Clamp the outer ring of a motor's front bearing against its shoulder, so that the shaft can take 100 N endways. By distance behind the mounting face: the ring, 52 mm outside and 42.5 mm inside, ends at 22 mm, and the flange around it at 21.8 mm. Three M4 screws come through the flange from the front at radius 40, at 90°, 210° and 330°, and end at 26 mm. Nobody can reach behind to hold a nut. A 31 mm shaft turns in the middle, and the live winding starts at 30 mm, from radius 37 outward. 3,000 a year.

Since no nut can be held, the clamp carries the threads itself. In 4 mm of S355 an M4 screw has more than five turns, and the plate ends level with the screws at 26 mm. That leaves 4 mm of air to the winding.

The outline is laser-cut, which needs no tool at this volume; the three holes are then drilled and tapped in a jig, and the plate is zinc plated. The 44 mm bore presses on the bearing's outer ring alone and clears the shaft by 6.5 mm all round.

A 66 mm body carries three ears, 14 mm wide, that reach out to the screws. The bearing stands 0.2 mm proud of the flange, so the ears spring down as the screws tighten and keep the ring loaded. R5 fillets ease the corners where they bend.

The part in CadQuery (millimetres):

```python
"""Bearing retainer. z = 0 is the face that presses on the bearing, 22 mm behind the mounting face; z points to the winding."""

from math import hypot
import cadquery as cq

RETAINER_R, RETAINER_ANGLE, RETAINER_SCREWS = 40, 90, 3
RETAINER_T, RETAINER_BORE, RETAINER_D, RETAINER_EAR = 4, 44, 66, 14

# x of this workplane points to the first ear
retainer = (
    cq.Workplane("XY")
    .transformed(rotate=(0, 0, RETAINER_ANGLE))
    .circle(RETAINER_D / 2)
    .extrude(RETAINER_T)
    .polarArray(RETAINER_R * 3 / 4, 0, 360, RETAINER_SCREWS)
    .slot2D(RETAINER_R / 2 + RETAINER_EAR, RETAINER_EAR)
    .extrude(RETAINER_T)
)

# corners between the ears and the disc
retainer = (
    retainer.edges("|Z")
    .filter(lambda e: abs(hypot(e.Center().x, e.Center().y) - RETAINER_D / 2) < 0.01)
    .fillet(5)
)

retainer = (
    retainer.faces(">Z")
    .workplane(origin=(0, 0, 0))
    .hole(RETAINER_BORE)
)

retainer = (
    retainer.faces(">Z")
    .workplane(origin=(0, 0, 0))
    .polarArray(RETAINER_R, RETAINER_ANGLE, 360, RETAINER_SCREWS)
    .hole(4)  # M4
)

result = retainer
```
